- Ties the two rear legs of a drone's landing gear together and carries an obstacle radar in the middle.
- The legs' axes are 263.7 mm apart at this height; take the middle between them as datum.
- On each leg sits a plastic tee with a 20.2 mm bore facing inward. Its bore runs in as far as the leg, a 22 mm tube, and an M3 bolt crosses it 25 mm off the leg's axis. The tee is split in two halves, which its bolts clamp round leg and bar.
- The legs are bent tubes, so their distance varies by about a millimetre.
- The radar's saddle grips a 20 mm round and needs one M3 cross bolt at the datum to stop it turning.
- A hard landing spreads the legs with about 300 N along the bar.
- Outdoors, with chemicals and rinsing; 500 a year.

A straight pull of 300 N and a light radar ask little of the bar, so plain tube, sawn and drilled, does the job. It is 20 × 1.5 mm 6061-T6, anodised. At the 5 mm end hole the section is still 72 mm², which gives about 4 MPa. An M3 bolt bearing on both walls gives 300 / (2 × 3 × 1.5) = 33 MPa.

The bar is 232.7 mm long, which leaves about 3 mm between each end and the leg.

The end holes lie 106.8 mm from the middle, and both take M3 bolts. One is 5 mm wide. That lets its bolt sit up to 1 mm off centre, so legs that spring a little in bending still go together. The other is only 3.4 mm, because it keeps the bar from turning in the tees. With 5 mm at both ends, 1 mm of play at a radius of 10 mm would be about 6° either way, and only the tees' grip would hold the bar; 3.4 mm leaves about 1°. The middle hole is 3.4 mm too, because it holds the radar's direction on the bar. All three are parallel and drilled in one jig.

The model, in CadQuery:

```python
"""Rear crossbar."""

import math
import cadquery as cq

LEG_X = 165
LEG_SPLAY = 8
LEG_WALL = 1.5
BAR_Z = 236
BAR_D = 20
TEE_SEAT = 15
TEE_SCREW = 25
CLEAR = {3: 3.4, 4: 4.5, 5: 5.5, 6: 6.6}


def tan(angle):
    return math.tan(math.radians(angle))


bar_half = LEG_X - BAR_Z * tan(LEG_SPLAY)
hole_x = bar_half - TEE_SCREW

part = (
    cq.Workplane("YZ")
    .circle(BAR_D / 2)
    .circle(BAR_D / 2 - LEG_WALL)
    .extrude(bar_half - TEE_SEAT - 0.5, both=True)
)

# One end hole is wide, for the legs' spread; the other keeps the bar from turning in the tees.
result = (
    part.copyWorkplane(cq.Workplane("XZ", origin=(0, -BAR_D / 2, 0)))
    .pushPoints([(hole_x, 0)])
    .hole(5)
    .pushPoints([(0, 0), (-hole_x, 0)])
    .hole(CLEAR[3])
)
```
